- Turns the hook that drops a canister from a drone, and carries the canister's weight into a nylon housing.
- Datum: the hook's middle plane, along the shaft's axis.
- Housing: from −14 to 14 mm, bored 8.2 mm, with a 4.6 mm slot at the middle for the hook.
- Hook: 4 mm thick, with an 8.1 mm hole that has a flat 3.05 mm from the centre, on top when shut. It is already in its slot when the shaft goes in from the negative side.
- Servo output: 25 teeth, 5.9 mm across, its tip at −16.3 mm and its collar at −20.1 mm, with an M3 thread in its end.
- Loads: 370 N down at the hook; 3.2 N m from the servo, over 70 degrees.
- Rain and extinguisher powder. 480 a year.

The housing, not the servo, should carry the canister. The shaft is 7.96 mm across and bears on both sides of the hook. There 370 N bends it with about 1.5 N m, some 40 MPa.

The hook is threaded on from the shaft's far end. The flat, 3 mm from the axis, therefore runs from just before the hook to that end. It lies on top when the hook is shut: the hook hangs on it, and the round underside bears on the housing.

An 11 mm head on the servo's side holds a toothed socket, 3.3 mm deep, that slides over the output. A 3.4 mm hole right through lets a long M3 screw pull the shaft onto the servo. I turn it from stainless 303, which resists wet powder better than plated steel, mill the flat and broach the teeth.

CAD program (CadQuery, mm):

```python
"""Hook shaft."""

import math
import cadquery as cq

LEAD_IN = 0.5
CLEAR = {3: 3.4, 4: 4.5, 5: 5.5, 6: 6.6}  # ISO 273 medium
HOUSING_W = 28
HOOK_T = 4
AXLE_D, AXLE_FLAT, AXLE_HEAD_D, AXLE_HEAD, AXLE_TIP = 8, 3, 11, 5, 15.5
AXLE_GAP = 0.6
SERVO_GRIP, SPLINE_PILOT, SPLINE_TOOTH = 3.3, 5.5, 0.24
HOBBY_SERVO_SPLINE = 5.9  # output spline's outer diameter
HOBBY_SERVO_TEETH = 25  # spline teeth


def turned(x, y, angle):
    c, s = math.cos(math.radians(angle)), math.sin(math.radians(angle))
    return x * c - y * s, x * s + y * c


def spline_section():
    """Slides on the servo's 25-tooth output."""
    root, tip, half = HOBBY_SERVO_SPLINE / 2 + 0.05, SPLINE_PILOT / 2 - 0.05, SPLINE_TOOTH / 2
    tooth = ((root, -half), (tip, -half), (tip, half), (root, half))
    return [turned(x, y, 360 * k / HOBBY_SERVO_TEETH) for k in range(HOBBY_SERVO_TEETH) for x, y in tooth]


r, a = AXLE_D / 2 - 0.02, AXLE_TIP
head = -HOUSING_W / 2 - AXLE_GAP
bottom = cq.Workplane("XY", origin=(0, 0, head - AXLE_HEAD))

shaft = (
    cq.Workplane("XZ")
    .polyline([
        (0, head - AXLE_HEAD),
        (AXLE_HEAD_D / 2, head - AXLE_HEAD),
        (AXLE_HEAD_D / 2, head),
        (r, head),
        (r, a - LEAD_IN),
        (r - LEAD_IN, a),
        (0, a),
    ])
    .close()
    .revolve(360, (0, 0, 0), (0, 1, 0))
    .cut(bottom.circle(SPLINE_PILOT / 2).extrude(SERVO_GRIP + 1.2))
    .cut(bottom.polyline(spline_section()).close().extrude(SERVO_GRIP))
    .cut(bottom.circle(CLEAR[3] / 2).extrude(a - head + AXLE_HEAD))
    .cut(
        cq.Workplane("XY", origin=(0, AXLE_FLAT, -HOOK_T / 2 - 0.5))
        .box(AXLE_D, AXLE_D / 2, a + HOOK_T / 2 + 0.5, centered=(True, False, False))
    )
)

result = shaft
```
